A six-pole magnet ring for speed and position feedback has to be mounted on the tail of a servo motor shaft, at a fixed angle to the shaft's key, and 5,000 of these mounts are made a year. Behind an 11.6 mm shaft shoulder, the datum, the shaft is 8.98 mm, with an M8 × 1 thread starting 10 mm back for a nut 13 mm across flats; a 2 mm pin centred 2 mm back stands out to 5.7 mm radius. The brittle ring is 26 mm outside, 20 mm in the bore and 12 mm long, starts 4 mm behind the datum, and has a flat in its bore 9.3 mm from the axis, on the pin's side; it turns at 3000 rpm in a 27 mm stator bore.

The ring is brittle, so the nut must clamp something else. A steel hub takes the clamping force between shoulder and nut, and the ring is only bonded to it. At 11 mm long, the hub reaches 1 mm past the start of the thread, so the nut always tightens on the hub.

A 23 mm flange, 4 mm thick, sets the ring's position along the shaft. Behind it the body is 19.9 mm, which leaves 0.05 mm all round for adhesive. A flat 9.25 mm from the axis matches the one in the ring, so the ring goes on at one angle only.

A slot 2.1 mm wide and 3.5 mm deep in the front face drops over the pin and stops short of the flange's rim. The hub is turned from free-cutting bar with a reamed 9 mm bore; slot and flat are then milled.

CAD program (FreeCAD, mm):

```python
"""Tacho hub."""

import FreeCAD as App
import Part
from FreeCAD import Vector

EDGE_BREAK = 0.3
GLUE_GAP = 0.05
HUB_BORE = 9
HUB_FLANGE_D = 23
HUB_FLANGE = 4
HUB_D = 20
HUB_LENGTH = 11
MAGNET_FLAT = 9.3
HUB_SLOT_WIDTH, HUB_SLOT_DEPTH, HUB_SLOT_END = 2.1, 3.5, 7


def section(points):
    """Half of a round piece, to revolve about z."""
    corners = [Vector(x, 0, z) for x, z in points]
    return Part.Face(Part.makePolygon([*corners, corners[0]]))


HUB_OUTSIDE = [(HUB_D / 2 - GLUE_GAP - EDGE_BREAK, -HUB_LENGTH), (HUB_D / 2 - GLUE_GAP, -HUB_LENGTH + EDGE_BREAK), (HUB_D / 2 - GLUE_GAP, -HUB_FLANGE),
               (HUB_FLANGE_D / 2, -HUB_FLANGE), (HUB_FLANGE_D / 2, 0)]

bore = HUB_BORE / 2
hub = section([*HUB_OUTSIDE, (bore + EDGE_BREAK, 0), (bore, -EDGE_BREAK), (bore, -HUB_LENGTH)]).revolve(Vector(0, 0, 0), Vector(0, 0, 1), 360)

slot = Part.makeBox(HUB_SLOT_WIDTH, HUB_SLOT_END, HUB_SLOT_DEPTH, Vector(-HUB_SLOT_WIDTH / 2, -HUB_SLOT_END, -HUB_SLOT_DEPTH))
slot_end = Part.makeCylinder(HUB_SLOT_WIDTH / 2, HUB_SLOT_DEPTH, Vector(0, -HUB_SLOT_END, -HUB_SLOT_DEPTH))
hub = hub.cut(slot.fuse(slot_end).removeSplitter())

flat = Part.makeBox(HUB_D, HUB_D, HUB_LENGTH, Vector(-HUB_D / 2, GLUE_GAP - MAGNET_FLAT - HUB_D, -HUB_FLANGE - HUB_LENGTH))
hub = hub.cut(flat)

result = hub.removeSplitter()
Part.show(result)
```
